An inflated fabric bag straightens a skier's knee by pushing two arms apart. Between bag and arm, at each end, goes the plate I need from you: one design for both ends, 300 a year.

Datum: the middle of the plate's edge nearest the knee; x runs away from the knee, y across.
- Bag side: the cloth lies flat on it, with air at up to 150 kPa behind. An inner clamp is drawn up by M3 screws at x = 21 and 69, y = ±17.5, whose heads are on the arm's side.
- An 11.9 mm air fitting passes at x = 30, y = 0.
- Arm side: M3 screws from the arm hold at x = 12 and 80.5, y = 0. The arm has 3.7 mm pegs, 3 mm long, at x = 5.5 and 88.
- At one end a valve block is held by M3 screws at x = 45, y = ±12.5. There the arm has a window from x = 16.5 to 76, y = ±21.2, across which nothing backs the plate.

The arm covers 97 × 68 mm, with its far end round. Keep it light; it meets snow and meltwater.

The plate has to stay flat under air pressure, give threads to the arm's screws and weigh little. I take 4 mm 6061-T6, cut to 96 × 66 mm by laser with a round far end, then drilled and tapped.

A solid plate would be mostly dead weight, so pockets are milled from the arm's side. They leave a closed 0.8 mm face, so the cloth meets none of their edges. Three cross bars run through the rows of screws, and 6.4 mm bosses and strips carry the holes. Bars are 1.8 mm wide and the rim 1.2. Round the largest pocket, toward the far end, the span is longest, so the bar there is 3 mm and the side rim 2. I estimate 185 MPa at 150 kPa, to be tested, against a yield of about 240.

Pocket corners have a 2.6 mm radius. The 4 mm peg holes leave 0.15 mm all round, and the two valve-block threads simply stay empty at the other end.

CAD program (FreeCAD, mm):

```python
"""Pressure plate."""

import math

import FreeCAD as App
import Part
from FreeCAD import Vector

PLATE_T = 4
PLATE_L, PLATE_W = 96, 66
PLATE_FACE, PLATE_RIM, PLATE_BAR, PLATE_BOSS, POCKET_R = 0.8, 1.2, 1.8, 6.4, 2.6  # pockets in the back leave a closed face toward the bellows
PLATE_OUTER_BAR, PLATE_SIDE_RIM = 3, 2  # bar and rim are wider round the largest pocket, where the pressure bends them most
ARM_SCREWS, PEGS, PEG_D = (12, 80.5), (5.5, 88), 4
CLAMP_X = 45
CLAMP_PITCH = (48, 35)
CLAMP_SCREWS = [(CLAMP_X + i * CLAMP_PITCH[0] / 2, j * CLAMP_PITCH[1] / 2) for i in (-1, 1) for j in (-1, 1)]
PORT_X, EAR_X, EAR_Y = 30, 45, 12.5
M3_CLEAR = 3.4
PORT_HOLE = 12
EAR_SCREWS = [(EAR_X, EAR_Y), (EAR_X, -EAR_Y)]
PLATE_TAPS = [*EAR_SCREWS, *[(x, 0) for x in ARM_SCREWS]]


def plate_outline(inset):
    x, y = PLATE_L - PLATE_W / 2, PLATE_W / 2 - inset
    a, b, c, d = Vector(inset, -y, 0), Vector(x, -y, 0), Vector(x, y, 0), Vector(inset, y, 0)
    return Part.Face(Part.Wire([
        Part.LineSegment(a, b).toShape(),
        Part.Arc(b, Vector(PLATE_L - inset, 0, 0), c).toShape(),
        Part.LineSegment(c, d).toShape(),
        Part.LineSegment(d, a).toShape(),
    ]))


def upright_edges(shape):
    return [e for e in shape.Edges if e.BoundBox.ZLength > PLATE_T / 2]


def port_boss():
    """The boss of the port, joined to the bar beside it by a web with rounded corners."""
    port, r = Vector(PORT_X, 0, 0), PORT_HOLE / 2 + PLATE_BAR
    bar_x = CLAMP_SCREWS[0][0] + PLATE_BAR / 2
    x = bar_x + POCKET_R
    centre = Vector(x, math.sqrt((r + POCKET_R) ** 2 - (PORT_X - x) ** 2), 0)
    to_bar = Vector(-1, 0, 0)
    to_port = (port - centre).normalize()
    middle = (to_bar + to_port).normalize()
    a, b, c = [centre + v * POCKET_R for v in (to_bar, middle, to_port)]
    a2, b2, c2 = [Vector(p.x, -p.y, 0) for p in (a, b, c)]
    face = Part.Face(Part.Wire([
        Part.Arc(a, b, c).toShape(),
        Part.Arc(c, Vector(PORT_X + r, 0, 0), c2).toShape(),
        Part.Arc(c2, b2, a2).toShape(),
        Part.LineSegment(a2, a).toShape(),
    ]))
    return face.extrude(Vector(0, 0, 3 * PLATE_T))


def plate_pockets():
    """All of the plate's back but a rim, three bars, two spines and the bosses of its holes."""
    h = 3 * PLATE_T
    left, right = CLAMP_SCREWS[0][0], CLAMP_SCREWS[-1][0]
    ribs = [Part.makeBox(PLATE_BAR, PLATE_W, h, Vector(x - PLATE_BAR / 2, -PLATE_W / 2, 0)) for x in (left, EAR_X, right)]
    ribs.append(Part.makeBox(PLATE_OUTER_BAR, CLAMP_PITCH[1], h, Vector(right - PLATE_OUTER_BAR / 2, -CLAMP_PITCH[1] / 2, 0)))
    for y in (PLATE_W / 2 - PLATE_SIDE_RIM, -PLATE_W / 2):
        ribs.append(Part.makeBox(right - EAR_X, PLATE_SIDE_RIM, h, Vector(EAR_X, y, 0)))
    for x in (left - 30, right):
        ribs.append(Part.makeBox(30, PLATE_BOSS, h, Vector(x, -PLATE_BOSS / 2, 0)))
    for x, y in [*CLAMP_SCREWS, *EAR_SCREWS]:
        boss = Part.makeCylinder(PLATE_BOSS / 2, h, Vector(x, y, 0))
        boss.rotate(Vector(x, y, 0), Vector(0, 0, 1), 90)  # keeps the seam inside the bar
        ribs.append(boss)

    pockets = plate_outline(PLATE_RIM).extrude(Vector(0, 0, PLATE_T))
    pockets.translate(Vector(0, 0, PLATE_FACE))
    pockets = pockets.cut(ribs[0].multiFuse(ribs[1:])).removeSplitter()
    rounded = [s.makeFillet(POCKET_R, upright_edges(s)) for s in pockets.Solids]
    port = port_boss()
    return [s.cut(port) if s.BoundBox.XMin < PORT_X < s.BoundBox.XMax else s for s in rounded]


plate = plate_outline(0).extrude(Vector(0, 0, PLATE_T))
plate = plate.makeFillet(2, [e for e in upright_edges(plate) if e.CenterOfMass.x < 0.01])
for pocket in plate_pockets():
    plate = plate.cut(pocket)
for places, d in (([(PORT_X, 0)], PORT_HOLE), (CLAMP_SCREWS, M3_CLEAR), ([(x, 0) for x in PEGS], PEG_D), (PLATE_TAPS, 3)):
    for x, y in places:
        plate = plate.cut(Part.makeCylinder(d / 2, PLATE_T + 2, Vector(x, y, -1)))

result = plate.removeSplitter()
Part.show(result)
```
